A benchtop magnetic stirrer needs a lower housing that closes it from below and carries it on rubber feet. Datum: the bench under the upper housing's front edge, on the centre line; x right, y back, z up.

- Upper housing: its skirt ends at z 25. Inside, it is 128 mm wide there, narrowing upward by 0.6° a side, and ends at y 242.5. Its underside slopes down 32° from y 0, z 60, and stops at y 15.5; this part continues it.
- A steel plate inside rests on this part at z 49. Four 3 x 12 mm screws, heads 5.7 mm, pass upward through both at x ±48, y 96 and 205, and need at least 7 mm in the housing above.
- A motor, 28 mm square, hangs down to z 17 at y 75.
- Feet: 4 mm high, for 5 mm holes in a 2.5 mm panel.
- Load: 1.8 kg, and 20 N pull at a screw.
- Methanol spills. 1,000 a year.

The steel plate sits 45 mm above this part's underside, but the screws are only 12 mm long. So four towers rise from the floor to z 49, hollow from below, and the screw heads go up inside them. Each tower is 11.5 mm across with a 7.5 mm well. Its 2.5 mm roof and the 2 mm plate leave 7.5 mm of screw for the housing above.

Polypropylene stands the methanol and is injection moulded. The outside and the wells are formed from below, the inside from above, so no slides are needed. Walls and floor are 2.5 mm, which also suits the feet. At the step near the lower edge the wall thins to 1.7 mm all round; towers and feet both stand on the floor, so the weight doesn't pass through it.

Ribs 1.6 mm thick join the towers across the floor and stay below the motor. The tub is 127 mm wide and widens slightly upward to slip inside the skirt, with about 0.3 mm a side. A sloping front panel carries on the upper housing's underside. The lower edge is stepped in, with a chamfer.

The part in FreeCAD (millimetres):

```python
"""Stirrer plinth."""

import FreeCAD as App
import Part
from FreeCAD import Vector
import math

LEAN = 30  # the upper housing's front leans back from upright; its underside is square to that, but for CHIN_DRAFT
NOSE = (0, 60)
CHIN_DRAFT = 2
DRAFT = 0.6  # of the tall walls
SEAM_Y = 15.5  # the upper housing's sloping underside (the chin) ends and this part's begins
SEAM_LEAN = 3
SKIRT_Z = 25  # lower edge of the upper housing
BASE_Z = 4  # underside of this part
STEP_Z, STEP_TOP, STEP_BOTTOM = 10.5, 3, 6.5  # the chamfered step: its height, and its inset above and below
PLINTH_FRONT = 57
PLINTH_R = 2
GAP = 0.2  # between mouldings
RIB = 1.6
CLEAR_D = 3.4
FOOT_NECK = 5
STIRRER_WALL = 2.5
STIRRER_PLINTH_W, STIRRER_PLINTH_TOP = 127, 29
STIRRER_PLINTH_REAR = 242
STIRRER_FEET = [(x, y) for x in (-35, 49) for y in (77, 225)]
TOWERS, TOWER_D = [(x, y) for x in (-48, 48) for y in (96, 205)], 11.5
BRIDGE_Z = 49
SLOPE = math.tan(math.radians(DRAFT))


def line(point, angle, inset=0):
    a = math.radians(angle)
    return point[0] - inset * math.sin(a), point[1] + inset * math.cos(a), a


def level(z):
    return line((0, z), 0)


def plumb(y, z=0, lean=0):
    return line((y, z), 90 + lean)


def chin(inset=0):
    return line(NOSE, -LEAN - CHIN_DRAFT, inset)


def corner(a, b):
    t = ((b[0] - a[0]) * math.sin(b[2]) - (b[1] - a[1]) * math.cos(b[2])) / math.sin(b[2] - a[2])
    return a[0] + t * math.cos(a[2]), a[1] + t * math.sin(a[2])


def seam(shift=0):
    return plumb(SEAM_Y + shift, corner(chin(), plumb(SEAM_Y))[1], SEAM_LEAN)


def prism(points, direction):
    """A solid from the closed outline through the points."""
    return Part.Face(Part.makePolygon([*points, points[0]])).extrude(direction)


def outline(points, reach):
    """A solid from (y, z) points, reaching equally far left and right."""
    return prism([Vector(-reach, y, z) for y, z in points], Vector(2 * reach, 0, 0))


def bounded(reach, *lines):
    """A solid whose sides lie on the lines, taken in turn."""
    return outline([corner(a, b) for a, b in zip(lines, (*lines[1:], lines[0]))], reach)


def both_sides(half, reach):
    """A solid along y that is the same left and right, from the (x, z) points of its right half."""
    points = [*half, *[(-x, z) for x, z in reversed(half)]]
    return prism([Vector(x, -reach, z) for x, z in points], Vector(0, 2 * reach, 0))


def round_corners(shape):
    """Fillet the edges that rise from the bottom to the top."""
    return shape.makeFillet(PLINTH_R, [e for e in shape.Edges if e.BoundBox.ZLength > 1])


def tub(width, rear, top, rear_lean):
    """A plinth's outside: the chamfered step, and walls that widen upward."""
    rise, half = top - STEP_Z, width / 2
    walls = both_sides([(half, STEP_Z), (half + rise * SLOPE, top)], 320)
    walls = walls.common(bounded(width, level(STEP_Z), plumb(rear, STEP_Z, -rear_lean), level(top), plumb(PLINTH_FRONT, STEP_Z, DRAFT)))
    step = both_sides([(half - STEP_BOTTOM, BASE_Z), (half - STEP_TOP, STEP_Z)], 320)
    step = step.common(outline([(PLINTH_FRONT + STEP_BOTTOM, BASE_Z), (rear - STEP_BOTTOM, BASE_Z), (rear - STEP_TOP, STEP_Z), (PLINTH_FRONT + STEP_TOP, STEP_Z)], width))
    return round_corners(step).fuse(round_corners(walls))


def tub_room(width, rear, wall):
    """The room in a plinth, closed all round."""
    floor, knee, top = BASE_Z + wall, STEP_Z + wall + 1, 160
    half, low, lean = width / 2 - wall, STEP_BOTTOM + 1.5 - wall, (top - knee) * SLOPE
    front, back = PLINTH_FRONT + wall, rear - wall
    room = both_sides([(half - low, floor), (half, knee), (half + lean, top)], 400)
    return room.common(outline([(front - lean, top), (front, knee), (front + low, floor), (back - low, floor), (back, knee), (back + lean, top)], width))


def floor_rib(a, b, wall, top):
    """A rib on a plinth's floor from a to b."""
    start = Vector(a[0], a[1], 0)
    along = Vector(b[0], b[1], 0) - start
    side = Vector(-along.y, along.x, 0).normalize()
    bottom = BASE_Z + wall - 0.5
    wide = RIB / 2
    narrow = wide - (top - bottom) * math.tan(math.radians(1))
    section = [(-wide, bottom), (wide, bottom), (narrow, top), (-narrow, top)]
    return prism([start + side * s + Vector(0, 0, z) for s, z in section], along)


def tower(x, y, inset):
    """A screw tower of the stirrer's plinth; with the wall as inset, the well that the screw goes up."""
    r, top = TOWER_D / 2 - inset, BRIDGE_Z - inset * 1.25
    bottom = BASE_Z if inset else BASE_Z + 1
    return Part.makeCone(r + 1, r, top - bottom, Vector(x, y, bottom))


def make_stirrer_plinth():
    w = STIRRER_WALL
    (left, front), _, _, (right, back) = TOWERS
    plinth = tub(STIRRER_PLINTH_W, STIRRER_PLINTH_REAR, STIRRER_PLINTH_TOP, DRAFT)
    plinth = plinth.fuse(bounded(STIRRER_PLINTH_W / 2, seam(1.5 * GAP), chin(), level(SKIRT_Z), plumb(PLINTH_FRONT + 4), level(STIRRER_PLINTH_TOP - 1), chin(w))).removeSplitter()
    plinth = plinth.cut(tub_room(STIRRER_PLINTH_W, STIRRER_PLINTH_REAR, w))

    added = [tower(x, y, 0) for x, y in TOWERS]
    for x in (left, right):
        added.append(floor_rib((x, front), (x, back), w, STEP_Z + 1))
    for k in range(3):
        y = front + k * (back - front) / 2
        added.append(floor_rib((left, y), (right, y), w, STEP_Z))
    plinth = plinth.multiFuse(added).removeSplitter()

    for x, y in TOWERS:
        plinth = plinth.cut(tower(x, y, 2))
    for x, y in TOWERS:
        plinth = plinth.cut(Part.makeCylinder(CLEAR_D / 2, w, Vector(x, y, BRIDGE_Z - w)))
    for x, y in STIRRER_FEET:
        plinth = plinth.cut(Part.makeCylinder(FOOT_NECK / 2, w, Vector(x, y, BASE_Z)))
    return plinth.removeSplitter()


result = make_stirrer_plinth()
Part.show(result)
```
